The tail of a small home robot is driven by a gear motor that strips at 0.26 N·m. We need the driving half of an overload clutch on its shaft. It must carry 0.12 N·m and slip at about 0.16, then catch again by itself.

Datum: the motor's mounting face. The shaft is 3 mm in diameter with a flat 1 mm from its axis, and ends at 10 mm. A chassis wall fills the space up to 1.6 mm.

The driven half has three sprung fingers round the shaft's axis, 120° apart. They reach from a disc at 13.8 mm back to 1.8 mm, where they are free. Their inner faces lie at a radius of 6.2 mm at the root and 6.3 mm at the tip, 3.2 mm wide, with flanks at 45° to the radius. They may be lifted by 0.45 mm.

Indoor use, greased, about 25 rpm. 20,000 a year.

The shaft's flat is the hard spot. At 0.16 N·m over 8.2 mm of flat, the pressure at its edge peaks at 3 × 160 / (8.2 × 1.12²) = 47 MPa. Glass-filled nylon carries that, and moulding gives the D-shaped bore and the notches in one shot.

The notched disc is 1.5 mm thick and sits at the free ends of the fingers, where they bend most easily. It is 13.5 mm across, which lifts each finger by 0.45 mm when it rides out. Six notches with 45° flanks serve three fingers, so the clutch catches again every 60°.

Behind the disc a 6.6 mm stem runs on to 0.2 mm short of the other half's disc. The bore is 8.7 mm deep, 0.5 mm more than the shaft needs, and a 1.8 mm hole vents it through the nose.

The part in FreeCAD (millimetres):

```python
"""Clutch hub. z = 0 is the face toward the gear motor, 1.8 mm from the motor's mounting face, and z points away from the motor.
FINGER_X alone counts toward the motor, from a plane 20.1 mm in front of that mounting face. The fingers find a notch in every sixth of a turn."""

import math
import FreeCAD as App
import Part
from FreeCAD import Vector

DRAFT = 0.6
LEAD_IN = 0.3  # at the mouth of a bore and the end of a shaft
END_PLAY, RUNNING_PLAY = 0.3, 0.2
CLUTCH_D, FINGERS, FINGER_X, FINGER_T, FINGER_W, FINGER_LIFT = 16, 3, (6.3, 18.3), 1.8, 3.2, 0.45
CLUTCH_HUB_D, CLUTCH_DISC_T, CLUTCH_VENT_D = 6.6, 1.5, 1.8
N20_SHAFT_D = 3
N20_FLAT = 1
N20_SHAFT_L = 10
RIB_T = 1.6
UP = Vector(0, 0, 1)
DOWN = Vector(0, 0, -1)


def slope(length, degrees=DRAFT):
    return length * math.tan(math.radians(degrees))


def post(tip, way, d, length):
    """A drafted boss that widens from its tip toward its root."""
    return Part.makeCone(d / 2, d / 2 + slope(length), length, tip, way)


def lead_in(mouth, way, d):
    return Part.makeCone(d / 2 + LEAD_IN, d / 2 - LEAD_IN, 2 * LEAD_IN, mouth, way)


def flatted(d, flat):
    """A round section with one flat toward +y."""
    x = math.sqrt((d / 2) ** 2 - flat**2)
    left, right = Vector(-x, flat, 0), Vector(x, flat, 0)
    arc = Part.Arc(left, Vector(0, -d / 2, 0), right).toShape()
    return Part.Face(Part.Wire([arc, Part.makeLine(right, left)]))


def finger_notch(inner_r):
    """The wedge of 2 x 45 degrees that bounds a clutch finger on +x, from inner_r outward."""
    y = FINGER_W / 2
    x = math.sqrt(inner_r**2 - y**2)
    low, high = Vector(x, -y, 0), Vector(x, y, 0)
    arc = Part.Arc(low, Vector(inner_r, 0, 0), high).toShape()
    flanks = Part.makePolygon([high, Vector(x + y, 2 * y, 0), Vector(x + y, -2 * y, 0), low])
    return Part.Face(Part.Wire([arc] + flanks.Edges))


length, grip = FINGER_X[1] - FINGER_X[0] - RUNNING_PLAY, N20_SHAFT_L - RIB_T + END_PLAY
floor = CLUTCH_D / 2 - FINGER_T + slope(length - CLUTCH_DISC_T)
notch = finger_notch(floor).extrude(UP * CLUTCH_DISC_T)

hub = Part.makeCylinder(floor + FINGER_LIFT, CLUTCH_DISC_T)
for i in range(2 * FINGERS):
    hub = hub.cut(notch.rotated(Vector(0, 0, 0), UP, i * 180 / FINGERS))
top = Vector(0, 0, length)
hub = hub.fuse(post(top, DOWN, CLUTCH_HUB_D, length - CLUTCH_DISC_T)).removeSplitter()
hub = hub.cut(flatted(N20_SHAFT_D + 0.05, N20_FLAT + 0.03).extrude(UP * grip))
hub = hub.cut(post(top, DOWN, CLUTCH_VENT_D, length - grip))
hub = hub.cut(lead_in(Vector(0, 0, 0), UP, N20_SHAFT_D))

result = hub.removeSplitter()
Part.show(result)
```
